- Carries a kitchen robot arm between a floor plate and the plate that the arm is bolted to.
- Datum: top of the floor plate, on the arm's upright axis. The underside of the upper plate lies 366.5 mm above it.
- Four M16 threads come through the upper plate on a 300 mm square, and their screws must stay clear: nothing wider than 280 mm.
- Four 10 mm gussets, 260 high, meet the middle of each side at the foot.
- Worst load at the top: 3,700 N m of tilting moment in any direction, 2,350 N m of twist and 2.7 kN of weight.
- Its own bending may tilt the top by 0.1 mrad at most, which is 0.2 mm at the arm's reach.
- It stands behind a cover, with occasional drips.
- 300 a year.

Stiffness decides this part. The moment can come from any side, so I want a closed section that is equally stiff both ways, with flat sides for the gussets. Square hollow section gives that straight from the saw.

With its rounded corners, a 200 × 10 mm section has I = 4.3 × 10⁷ mm⁴ and tilts 3.7 × 10⁶ × 366.5 / (210,000 × 4.3 × 10⁷) = 0.15 mrad, which is too much. A 250 × 10 mm section has I = 8.8 × 10⁷ mm⁴ and tilts 0.07 mrad. It also stays inside the 280 mm limit.

Stress is no concern. Bending is worst along the diagonal, where the corner lies 168 mm from the middle: 3.7 × 10⁶ × 168 / (8.8 × 10⁷) = 7 MPa. Twist adds about 2 MPa of shear. Plain S235 is therefore enough, and it welds easily to both plates. Paint protects it behind the cover. The only work is two square cuts, 366.5 mm apart.

The model, in FreeCAD:

```python
"""Column."""

import FreeCAD as App
import Part
from FreeCAD import Vector

MOUNT_Z = 410  # the arm's mounting face above the floor
FLOOR_T = 20
COLUMN_W = 250
COLUMN_WALL = 10
TOP_T = 23.5
COLUMN_H = MOUNT_Z - TOP_T - FLOOR_T


def rounded_box(width, radius, height):
    box = Part.makeBox(width, width, height, Vector(-width / 2, -width / 2, 0))
    corners = [e for e in box.Edges if e.BoundBox.ZLength > height / 2]
    return box.makeFillet(radius, corners)


outer = rounded_box(COLUMN_W, 2 * COLUMN_WALL, COLUMN_H)
inner = rounded_box(COLUMN_W - 2 * COLUMN_WALL, COLUMN_WALL, COLUMN_H)

result = outer.cut(inner)
Part.show(result)
```
